A monitor arm is matched to the weight of its screen by moving the foot of a gas spring. This screw moves it.

- Datum: upper face of a 5 mm thick aluminium lug with a 6.4 mm hole; z along the screw.
- A nut block with an M6 × 1 thread, 10 mm long, rides on the screw. Rails stop it from turning. Its centre must travel from z = 7 to z = 36.7 and no further. Its lower end is countersunk to 7 mm, over the run-out of the screw's thread.
- The installer turns the screw from below the lug with a 3 mm hex key.
- The spring loads the screw along its axis by up to about 0.5 kN, up or down, depending on the arm's height.
- Winding hard against an end of travel must not load the lug.
- The setting must not creep.
- 20,000 a year, indoors.

Since the load reverses, the screw needs a shoulder on both sides of the lug. Above it is a solid collar, 10 mm across and 2 mm thick. Below it, a groove in the 6.2 mm journal takes a clip, with room for a 1.6 mm washer and 0.2 mm play.

The collar also stops the nut block at the bottom. At the top the tip is peened out to 7.5 mm once the block is on, which leaves 29.7 mm of travel. With both stops on the screw, a hard turn of the key at either end stretches the screw itself and puts no thrust on the lug.

The M6 × 1 thread locks itself, so the setting stays. The 3 mm hexagon socket is 3.5 mm deep and ends about 1 mm short of the clip groove, so it does not thin the metal there.

Collar, journal and socket are cold headed in 23MnB4, thread and groove are rolled, and the screw is zinc plated.

CAD program (CadQuery, mm):

```python
"""Lead screw. Its collar stands on the lug and its clip lies under it. Collar and peened tip stop the slider, so the key's force stays in the screw"""

import math

import cadquery as cq

WASHER_T = 1.6
CLIP_GROOVE, CLIP_D, CLIP_T = 5, 11, 0.7  # DIN 6799
LEAD_D = 6
LEAD_PLAY = 0.2
JOURNAL_D, JOURNAL_L, COLLAR_D, COLLAR_T, PEEN_D, PEEN_T, LEAD_KEY, LEAD_SOCKET = 6.2, 12, 10, 2, 7.5, 1.2, 3, 3.5
LUG_T = 5
SLIDER_D = 10
SLIDER_TRAVEL = 29.7
LEAD_END = COLLAR_T + SLIDER_D + SLIDER_TRAVEL
LEAD_GROOVE = -LUG_T - WASHER_T - LEAD_PLAY


def turned(points):
    """A solid of revolution about z, from its (r, z) outline."""
    return cq.Workplane("XZ").polyline(points).close().revolve(360, (0, 0, 0), (0, 1, 0))


def clip_groove(z):
    """For a clip whose upper face lies at z."""
    return (
        cq.Workplane("XY", origin=(0, 0, z - CLIP_T - 0.05))
        .circle(CLIP_D / 2)
        .circle(CLIP_GROOVE / 2)
        .extrude(CLIP_T + 0.05)
    )


def lead_screw_outline(r, tip):
    """Journal, collar and a shank of radius r, which ends in the points of tip."""
    journal, collar = JOURNAL_D / 2, COLLAR_D / 2
    return [(0, -JOURNAL_L), (journal - 0.3, -JOURNAL_L), (journal, 0.3 - JOURNAL_L), (journal, 0), (collar - 0.3, 0), (collar, 0.3),
            (collar, COLLAR_T - 0.3), (collar - 0.3, COLLAR_T), (r, COLLAR_T), *tip]


peened = True

r, top, end = LEAD_D / 2, LEAD_END + PEEN_T, LEAD_END + PEEN_T * (PEEN_D / LEAD_D) ** 2
tip = [(r, LEAD_END), (PEEN_D / 2, LEAD_END), (PEEN_D / 2, top), (0, top)] if peened else [(r, end), (0, end)]
socket = (
    cq.Workplane("XY", origin=(0, 0, -JOURNAL_L))
    .polygon(6, LEAD_KEY / math.cos(math.pi / 6))
    .extrude(LEAD_SOCKET)
)
screw = (
    turned(lead_screw_outline(r, tip))  # M6 above the collar
    .cut(clip_groove(LEAD_GROOVE))
    .cut(socket)
)

result = screw
```
